On each side of a mower's protective frame, a sloping member links the level top rail to the upright nose post. Both neighbours are 30 mm square tube in the same vertical plane. Taking the point where the centre lines of top rail and slope meet as datum, the post's centre line meets the slope 217 mm forward and 110 mm lower. The top rail runs 636 mm back from the datum to the frame's hoop, with no support between. A tab for the top panel is welded to the slope's side. Someone may lean on the slope with 800 N, and branches scrape it. The frame stays outdoors. The shop needs 600 a year.

Matching the neighbours' 30 mm square section lets every face run on across the joints, so the covers can follow the frame closely. That leaves wall, length and end cuts.

Nothing props the joint with the top rail, so slope and top rail bend as one beam, 853 mm from post to hoop. On the slope, 800 N is worst at that joint: 800 x 0.217 x 0.636 / 0.853 makes at most 129 N m, and with a 2 mm wall about 71 MPa. S235 is ample, and 2 mm is still comfortable to weld.

The slope falls at 27 degrees. Each joint is cut on its bisector, so that both tubes show the same cut face: 13.5 degrees at the top rail and 31.5 degrees at the post. The length is 243 mm along the centre line.

It is sawn from stock tube with no holes, then welded and coated with the frame.

The model, in FreeCAD:

```python
"""Nose rail, laid along X from the datum at the top rail to the post; its underside faces +Y."""

from math import cos, radians, tan
import FreeCAD as App
import Part
from FreeCAD import Vector

TUBE, TUBE_WALL = 30, 2
BROW_X = -295
POST_X = -508
SLOPE = 27


def rounded_bar(w, h, radius, x, length):
    """Solid bar along X from x, centred on the X axis, its long edges rounded."""
    bar = Part.makeBox(length, w, h, Vector(x, -w / 2, -h / 2))
    long_edges = [e for e in bar.Edges if e.BoundBox.XLength > length / 2]
    return bar.makeFillet(radius, long_edges)


def make_tube(w, h, wall, length, start=0, end=0):
    """Box section along X from 0 to length, w along Y and h along Z, its ends mitred about Z."""
    outer = rounded_bar(w, h, 2 * wall, -w, length + 2 * w)
    inner = rounded_bar(w - 2 * wall, h - 2 * wall, wall, -2 * w, length + 4 * w)
    corners = [Vector(x + y * tan(radians(mitre)), y, -h)
               for x, y, mitre in ((0, -w, start), (length, -w, end), (length, w, end), (0, w, start))]
    outline = Part.Face(Part.makePolygon(corners + corners[:1]))
    return outer.common(outline.extrude(Vector(0, 0, 2 * h))).cut(inner)


KNEE_X = BROW_X + TUBE / 2 * tan(radians(SLOPE / 2))
w = TUBE
h = TUBE
wall = TUBE_WALL
# length along the slope, then half the turn at the top rail and at the upright post
cut = ((KNEE_X - POST_X) / cos(radians(SLOPE)), SLOPE / 2, -(90 - SLOPE) / 2)

result = make_tube(w, h, wall, *cut)
Part.show(result)
```
